Keep stones and spray from a van's wheel out of its body. The tyre is 510 mm in diameter and 145 mm wide, and rises up to 50 mm from its normal place. The rear axle can also lean by 8.8°, which lifts its higher wheel 70 mm. The front tyres also steer, which takes them up to 35 mm further forward or back. With the wheel's centre as datum, the body's aluminium sill passes 345 mm above it, and the part is fixed to the sill's underside; over most of each front wheel a beam at the same height takes the sill's place. It is 40 mm wide, and its inner face lies 10 mm inboard of the tyre's middle plane. The sill's inner face lies 27 mm outboard of the tyre's middle plane. A separate body panel covers the outermost part of the tyre. The guard should reach down to about axle height in front of the wheel and behind it. Loads are thrown grit and water. The front two also hold the ends of a 5 mm plate that backs the bumper: it is welded across their forward uprights, about 135 mm above the wheel's centre, and puts about 10 N on each. Every van has four, which makes 240 a year.

A rolled arch would follow the tyre more closely, but straight bends are quicker and need no special tool. I cut one strip of 2 mm 5052-H32, which bends without cracking and resists salt water, and give it four bends.

The flat top is 380 x 170 mm. Its outer edge laps the sill by 13 mm for welding, and the front beam lies on it with its full 40 mm. At each end the sheet slopes down at 55° for 215 mm, then drops straight for 170 mm. The ends finish about 5 mm below the wheel's centre.

With the wheel 50 mm up, the tyre's top is 345 - 2 - 255 - 50 = 38 mm from the sheet. The tightest case is a leaning rear axle: the higher tyre's outer shoulder then stands 330 mm above the datum, which leaves 345 - 2 - 330 = 13 mm. With the wheels straight, the slopes stay about 70 mm clear, or 54 mm when the rear axle leans, and the upright ends stand 60 mm from the tyre, or at least 25 mm when it steers. The bends themselves stiffen the thin sheet. That isn't enough for the bumper plate. The front beam ends 17 mm short of the upper bend, so the plate's 10 N hang 127 + 17 = 144 mm out from it. If the 40 mm of sheet under the beam bear this alone, they see 10 x 144 / (40 x 2² / 6) = 54 MPa at rest. Beside a weld the sheet bears only about 65, and a pothole can treble the load. So the front two can't be trusted with the plate as drawn: a 30 x 5 mm aluminium bar must be welded from the top of the beam's front end down to the plate, to carry it past the sheet. Black paint finishes it.

The part in CadQuery (millimetres):

```python
"""Wheel house. x runs across the van, y along it and z up. The origin is the middle of the flat top's upper face, 345 above the wheel's centre and 45 inboard of the tyre's middle plane."""

import math
import cadquery as cq

t = 2  # sheet thickness, and the inside radius of the bends
width = 170
slope_angle = 55
slope_leg, end_leg = 215, 170


def on_bend(centre, radius, angle):
    """The point (y, z) on a bend after the sheet has turned down by angle from the flat top."""
    a = math.radians(angle)
    return centre[0] + radius * math.sin(a), centre[1] + radius * math.cos(a)


# Centres of the upper and lower bends
upper = (190, -2 * t)
lower = (
    upper[0] + slope_leg * math.cos(math.radians(slope_angle)),
    upper[1] - slope_leg * math.sin(math.radians(slope_angle)),
)
bottom = lower[1] - end_leg
inner, outer = t, 2 * t
upper_mid, lower_mid = slope_angle / 2, (slope_angle + 90) / 2

half = (
    cq.Workplane("YZ")
    .moveTo(0, 0)
    .lineTo(190, 0)
    .threePointArc(on_bend(upper, outer, upper_mid), on_bend(upper, outer, slope_angle))
    .lineTo(*on_bend(lower, outer, slope_angle))
    .threePointArc(on_bend(lower, outer, lower_mid), on_bend(lower, outer, 90))
    .lineTo(lower[0] + outer, bottom)
    .lineTo(lower[0] + inner, bottom)
    .lineTo(*on_bend(lower, inner, 90))
    .threePointArc(on_bend(lower, inner, lower_mid), on_bend(lower, inner, slope_angle))
    .lineTo(*on_bend(upper, inner, slope_angle))
    .threePointArc(on_bend(upper, inner, upper_mid), on_bend(upper, inner, 0))
    .lineTo(0, -t)
    .close()
    .extrude(width / 2, both=True)
)

result = half.mirror("XZ", union=True)
```
